All the pneumatic valves of one machine should be fitted and tubed on the bench, then go into their cabinet as a unit. Design what they are mounted on. Positions are from its centre, x across and y up.

The cabinet is 317 × 477 mm inside. Four M8 screws at (±115, ±175) hold the unit, over 10 mm spacers. Every device has 4 mm feet for two M5 screws:

- regulators at (±55, 140) and (−75, 60), screws ±41 in x;
- manifold at (55, 60), ±64 in x;
- eight valves at y −60, pitch 31, centred, ±52 in y;
- three valves at (±60, 16) and (55, 100), ±52 in x.

Together they weigh 4 kg. Some damp gets in. Valves are exchanged from the front. Sixty a year.

Valves must come off from the front while the unit stays in the cabinet, so nuts behind are ruled out and all 30 device holes are tapped M5. That sets the thickness: in 6 mm of S235 an M5 thread has more than seven turns, and an M5 × 10 screw through a 4 mm foot ends flush with the back.

The plate measures 260 × 400 mm. This holds every device screw and leaves 10.5 and 20.5 mm of edge outside the four 9 mm corner holes. About 28 mm stays free at each side of the cabinet and 38 mm above and below, enough for fingers and tubes.

It is laser-cut with 6 mm corners, then drilled and tapped. Zinc plating protects it from damp and, unlike powder coating, does not clog thirty small threads.

The model, in FreeCAD:

```python
"""Valve plate."""

import math
import FreeCAD as App
import Part
from FreeCAD import Vector

CLEARANCE = {4: 4.5, 5: 5.5, 6: 6.6, 8: 9, 10: 11, 12: 13.5, 16: 17.5}
SADDLE_SCREWS = 115
CABINET_SCREWS = 175
VALVE_PLATE = (260, 400, 6)
REGULATOR_SPOTS, BOOSTER_SPOT, MANIFOLD_SPOT = ((-55, 140), (55, 140)), (-75, 60), (55, 60)
VALVE_PITCH = 31
VALVE_SPOTS = (*((VALVE_PITCH * (k - 3.5), -60, 0) for k in range(8)), (-60, 16, 90), (60, 16, 90), (55, 100, 90))  # x, y and turn
REGULATOR_SCREWS = 41
MANIFOLD_SCREWS = 64
VALVE_SCREWS = 52
SIDES = (1, -1)


def polar(radius, angle, centre=(0, 0)):
    return centre[0] + radius * math.cos(math.radians(angle)), centre[1] + radius * math.sin(math.radians(angle))


def corners(x, y):
    return [(i * x, j * y) for i in SIDES for j in SIDES]


def drilled(d, spots, deep):
    """Through holes."""
    return [Part.makeCylinder(d / 2, deep, Vector(x, y, 0)) for x, y in spots]


def make_plate(length, width, thick, holes, radius):
    """A plain rectangle with round corners, about its middle."""
    plate = Part.makeBox(length, width, thick, Vector(-length / 2, -width / 2, 0))
    upright = [e for e in plate.Edges if abs(e.CenterOfMass.z - thick / 2) < 1e-6]
    return plate.makeFillet(radius, upright).cut(Part.makeCompound(holes))


CABINET_SPOTS = corners(SADDLE_SCREWS, CABINET_SCREWS)
VALVE_SCREW_SPOTS = ([(x + side * REGULATOR_SCREWS, y) for x, y in (*REGULATOR_SPOTS, BOOSTER_SPOT) for side in SIDES]
                     + [(MANIFOLD_SPOT[0] + side * MANIFOLD_SCREWS, MANIFOLD_SPOT[1]) for side in SIDES]
                     + [polar(side * VALVE_SCREWS, turn + 90, (x, y)) for x, y, turn in VALVE_SPOTS for side in SIDES])
VALVE_PLATE_HOLES = drilled(5, VALVE_SCREW_SPOTS, VALVE_PLATE[2])

result = make_plate(*VALVE_PLATE, VALVE_PLATE_HOLES + drilled(CLEARANCE[8], CABINET_SPOTS, VALVE_PLATE[2]), 6)
Part.show(result)
```
